In a crossed-roller slide the roller strips can creep a little with every stroke. A small stop on each end of both moving guides must keep them in, which makes 12,000 a year.

Datum: the axis of an M3 thread, 6.5 mm deep, in the guide's end face; y points away from the rail.

- The acetal roller strip reaches from y -8.3 to -4.1, centred at the thread's height.
- The fixed rail's side is at y -6.7 and slides past without contact.
- The table's floor is 4.5 mm below the axis and its wall at y 8.3; the cylinder is 5.5 mm above.
- Only 3 mm is free in front of the end face at the rear.
- The strip pushes lightly. The surroundings are lightly oiled, at -10 to 60 °C.

At 12,000 a year a flat plate stamped from stainless strip is the cheapest stop, and it needs no coating. It is 2.5 mm thick, so it stays inside the 3 mm of room. That also lets the M3 screw's head sink flush: the countersink is 1.7 deep and leaves 0.8 mm of straight hole.

The plate is 11 x 8.6 with the hole in the middle. It reaches to y -5.5, which covers 1.4 mm of the strip and keeps 1.2 mm from the rail.

One screw alone would let it turn. Its lower edge lies 0.2 mm above the table's floor, so it can tilt about 3° before a corner touches. Because it is symmetrical, the same plate fits either guide and either end. The corners are rounded by 1.5 mm.

CAD program (CadQuery, mm):

```python
"""Guide stopper. Origin on the thread's axis at the guide's end face: x runs along the brief's y, y is height, and z points out of the guide."""

import cadquery as cq

CLEARANCE = {3: 3.4, 4: 4.5, 5: 5.5, 6: 6.6}
STOPPER_T = 2.5
STOPPER_R = 1.5
STOPPER_M = 3
STOPPER_SINK_D = 6.8
GUIDE_STOPPER = (11, 8.6)
size = GUIDE_STOPPER
holes = (0,)

result = (
    cq.Workplane("XY")
    .rect(*size)
    .extrude(STOPPER_T)
    .edges("|Z")
    .fillet(STOPPER_R)
    .faces(">Z")
    .workplane(origin=(0, 0, STOPPER_T))
    .pushPoints([(x, 0) for x in holes])
    .cskHole(CLEARANCE[STOPPER_M], STOPPER_SINK_D, 90)  # ISO 10642 M3
)
```
